- Purpose: keeps weld spatter off a linear guide that runs along the side of a 4 m robot rail. Two parts cover each side.
- Datum: the upper outer edge of the rail's beam, which is 101.6 mm wide and flat on top between corners of 12.7 mm radius; the edge is where its top and side would meet.
- M6 threads in the beam's top, 50.8 mm in from the datum, three to each half at 900 mm pitch.
- The guide reaches 48 mm out from the beam.
- Moving past it: guide blocks, whose tops are 39 mm below the datum; their brackets, no nearer than 74 mm out; and a shelf of those brackets, 27 mm above.
- Each half of the rail is 2,000 mm long, with a raised plate at its outer end.
- Hot spatter and dust; no load but its own weight.
- 800 a year.

The sheet has to pass over the guide and turn down in front of it, in the slot that the moving brackets leave. One bend does that. I cut 1.9 mm S235 by laser, bend it once on the brake and paint it; steel stands up to the spatter.

The flat part covers the whole width of the beam, rests on the 76 mm between its round corners and runs on to a lip about 70 mm out, 21 mm beyond the guide. The lip's outer face is at 71 mm, 3 mm inside the brackets' limit. It ends 24 mm below the beam's top, so the guide blocks pass 15 mm beneath it.

Each piece is 1,996 mm long, which leaves 2 mm at the end plate and 4 mm between neighbours. The three holes are 8 mm for M6 screws, to take up the error of threads spread over 1.8 m.

CAD program (CadQuery, mm):

```python
"""Guide cover. x runs along the rail from the middle of its half, y outward from the rail's middle line, and z up from the beam's top: the datum edge lies at y = 310, z = 0."""

import cadquery as cq

RAIL_LENGTH = 4000
BEAM, BEAM_OUT = (101.6, 406.4, 6.35), 310
RAIL_COVER, RAIL_COVER_SCREWS, THIN = (204, 380, 24), (-900, 0, 900), 1.9

BEAM_MIDDLE = BEAM_OUT - BEAM[0] / 2
INNER_BEND, OUTER_BEND = THIN, 2 * THIN

inner, outer = RAIL_COVER[1] - THIN / 2, RAIL_COVER[1] + THIN / 2

# Bent sheet
sheet = (
    cq.Workplane("YZ")
    .moveTo(RAIL_COVER[0], 0)
    .lineTo(inner - INNER_BEND, 0)
    .tangentArcPoint((INNER_BEND, -INNER_BEND))
    .lineTo(inner, -RAIL_COVER[2])
    .lineTo(outer, -RAIL_COVER[2])
    .lineTo(outer, THIN - OUTER_BEND)
    .tangentArcPoint((-OUTER_BEND, OUTER_BEND))
    .lineTo(RAIL_COVER[0], THIN)
    .close()
    .extrude(RAIL_LENGTH / 4 - 2, both=True)
)

# screws
screws = (
    cq.Workplane("XY")
    .pushPoints([(x, BEAM_MIDDLE) for x in RAIL_COVER_SCREWS])
    .circle(8 / 2)
    .extrude(THIN)
)

result = sheet.cut(screws)
```
